The free end of a ball screw turns inside a hollow rod that slides but doesn't turn, and something has to steady it there. The screw's end carries a 6003 bearing, 17 x 35 x 10 mm. Take the bearing's lower face as datum: the screw's 40 mm thread ends 3 mm below it, and a circlip about 24 mm across sits on the upper side. The closed end of the rod comes no nearer than 19 mm above the datum. The rod's honed steel bore is 46 mm and slides past at 66 mm/s, greased, at up to 60 °C. Radial load is small. The part must not work its way off the bearing; it is needed 300 times a year.

A ring round the bearing can slide in the rod while the screw turns inside it. Acetal runs well on honed steel and bends enough to snap on. I turn the outside, bearing seat and barb in one chucking, so they are concentric.

The outside is 45.6 mm, 0.4 mm under the bore. Warmed by 40 °C it grows by 0.00011 x 45.6 x 40 = 0.2 mm, so half the play is left.

A 3 mm lip with a 31 mm bore stops the bearing on one side and clears the circlip. On the other, a barb of 34.2 mm catches the 35 mm outer ring by 0.4 mm all round. Lip and barb hold the guide even when heat loosens the seat. The barb reaches 2 mm below the datum, 1 mm short of the screw's thread.

CAD program (CadQuery, mm):

```python
"""Nose guide. A lip on one side of the bearing and a barb on the other keep it on, however warm it gets."""

import cadquery as cq

LEAD_IN = 0.8  # chamfer at bores and spigots
NOSE = (17, 35, 10)  # 6003
GUIDE_PLAY, GUIDE_LIP_D, GUIDE_LIP = 0.4, 31, 3
BARB_D, BARB_L, BARB_PLAY = 34.2, 2, 0.1  # the guide snaps over its bearing
ROD_BORE = 46

outside, seat, top = ROD_BORE - GUIDE_PLAY, NOSE[1], NOSE[2] + GUIDE_LIP
guide = (
    cq.Workplane("XZ")
    .polyline([
        (BARB_D / 2, -BARB_L),
        (outside / 2, -BARB_L),
        (outside / 2, top),
        (GUIDE_LIP_D / 2, top),
        (GUIDE_LIP_D / 2, NOSE[2]),
        (seat / 2, NOSE[2]),
        (seat / 2, -BARB_PLAY),
        (BARB_D / 2, -BARB_PLAY),
    ])
    .close()
    .revolve(360, (0, 0, 0), (0, 1, 0))
    .faces("<Z").edges().chamfer(LEAD_IN)
    .faces(">Z").edges(cq.selectors.RadiusNthSelector(-1)).chamfer(LEAD_IN)
)

result = guide
```
